Above each outer spindle of a mower deck, a pulley and its belt must be covered against hands, feet and clippings. From the spindle's axis at the deck's flat top, x outward, the pulley's radius is 75 mm and the belt runs at 75 mm height; the shaft ends at 105 mm. Both belt runs leave towards the machine's middle. One slants away by 23 degrees, so its outer edge is about 136 mm off the axis at x = -127 mm. Bolt heads of the deck's suspension move up and down at x = -136 mm. The cover must come off for belt changes and stand sun, engine heat and knocks. Left and right sides are the same when turned half round. Two per machine, 6,000 a year.

At 6,000 a year one injection mould pays, and one shape serves both sides. Polypropylene takes knocks and does not rust, but plain grades turn brittle in the sun, so it must be a black grade stabilised against ultraviolet light; the wall is 3 mm throughout.

The hood is 112 mm high, which leaves 4 mm above the shaft. Round the pulley its radius is 132 mm at the base. Carried straight on, it would reach only about 118 mm from the axis inside at belt height and would foul the slanting run, so the hood widens towards its open end. That end stops at x = -127, short of the suspension bolts.

The sides lean by 8 degrees and the open end by 4, to release from the mould. The top edge is rounded to 25 mm.

A 22 mm flange takes three M5 screws into the deck. Its holes are 11 mm, round 8 mm steel collars: the 1.5 mm of play lets the plastic grow, about 2 mm over the 358 mm between holes for 50 degrees of warming.

The part in CadQuery (millimetres):

```python
"""Belt cover."""

from math import asin, cos, sin
import cadquery as cq

SHEET = 3
COVER_R, COVER_FLARE, COVER_FLANGE, COVER_H, SHUT_OFF = 132, 60, 22, 112, 4  # open edges lean so many degrees, for the mould
COVER_END = cq.Workplane("YZ", origin=(-127, 0, 0)).transformed(rotate=(SHUT_OFF, 0, 0))
COVER_SCREWS = [(102, -102), (-105, 179), (-105, -179)]


def cover_plan(grow):
    """A line drawn taut round two circles, the larger one at x = -220."""
    x, r1, r2 = -220, COVER_R + grow, COVER_R + COVER_FLARE + grow
    lean = asin((r2 - r1) / -x)
    s, c = sin(lean), cos(lean)
    return (
        cq.Workplane("XY")
        .moveTo(r1 * s, -r1 * c)
        .threePointArc((r1, 0), (r1 * s, r1 * c))
        .lineTo(x + r2 * s, r2 * c)
        .threePointArc((x - r2, 0), (x + r2 * s, -r2 * c))
        .close()
    )


def make_cover_form(wall):
    return (
        cover_plan(-wall)
        .extrude(COVER_H - wall, taper=8)
        .faces(">Z")
        .edges()
        .fillet(25 - wall)
    )


cover = cover_plan(COVER_FLANGE).extrude(SHEET).union(make_cover_form(0))

# the corner between the flange and the hood
flange_top = cover.faces("|Z").faces(">Z[1]").val()
cover = cover.newObject(flange_top.innerWires()[0].Edges()).fillet(SHEET / 2)

cover = cover.cut(make_cover_form(SHEET))

# room to grow round the collars
cover = cover.cut(cq.Workplane("XY").pushPoints(COVER_SCREWS).circle(11 / 2).extrude(SHEET))

result = cover.cut(COVER_END.rect(1000, 1000).extrude(-400))
```
